The carriage under a welding station's beam weighs about 420 kg with its arm and moves at 12 m/min. If its limit switch fails it must run into rubber buffers, two at each end of the beam. This part carries one buffer. Heights are measured down from the beam's underside.

- The carriage plate that strikes the buffer lies from 69 to 93 mm down.
- Buffer: 50 mm in diameter and 56 mm long, with an M10 stud 12.5 mm long.
- At the outer end there are 68 mm between the end of the rail's seat and the beam's end plate.
- The side wall's inner face is 35 mm outside the buffer's axis.
- Worst steady push: the drive's peak of 8 kN, if one buffer meets the carriage first.
- 160 a year.

The moving mass brings only ½ × 420 × 0.2² = 8.4 J, but the motor's rotor, about 0.0013 kg·m² at 2000 rpm, brings 29 J more. The buffer takes up both while the drive pushes on, so its force can pass 8 kN for a moment. A block of 60 × 60 mm bar, 120 mm long, is welded to the beam by its end. The buffer sits 88 mm down, where its 50 mm face covers the whole edge of the carriage plate. With 8 kN there, the block bends with 704 N·m, and 704,000 / 36,000 = 20 MPa. S235 of this thickness yields at 215 MPa, so the block bears 215 × 36,000 / 88 = 88 kN, eleven times the drive's peak. Plain S235 is plenty.

Square bar needs only a saw cut and one tapped hole. The 60 mm face is wider than the buffer and backs all of it, and the 60 mm depth fits the 68 mm gap with 8 mm to spare. To the side wall 5 mm remains.

The M10 thread is blind and 16 mm deep, so the 12.5 mm stud seats fully. The same block, turned round, serves both ends.

CAD program (CadQuery, mm):

```python
"""Y stop. z runs up from its free lower end; the end at z = 120 is welded to the beam's underside, and the buffer sits on the +x face."""

import math
import cadquery as cq

PITCH = {3: 0.5, 4: 0.7, 5: 0.8, 6: 1, 8: 1.25, 10: 1.5, 12: 1.75, 16: 2, 20: 2.5}
BUFFER_50 = (50, 56, 10)
Y_STOP = (60, 60, 120)


def tapped(place, size, depth):
    """A blind thread running in -x from the place, with the tap drill's run-out and point."""
    drill, foot = (size - PITCH[size]) / 2, depth + 2 * PITCH[size]
    return (
        cq.Workplane("XZ", origin=place)
        .polyline([
            (0, 0),
            (0, size / 2),
            (-depth, size / 2),
            (-depth, drill),
            (-foot, drill),
            (-foot - drill / math.tan(math.radians(59)), 0),
        ])
        .close()
        .revolve(360, (0, 0), (1, 0))
    )


result = (
    cq.Workplane("XY")
    .box(*Y_STOP, centered=(True, True, False))
    .cut(tapped((Y_STOP[0] / 2, 0, 32), BUFFER_50[2], 16))
)
```
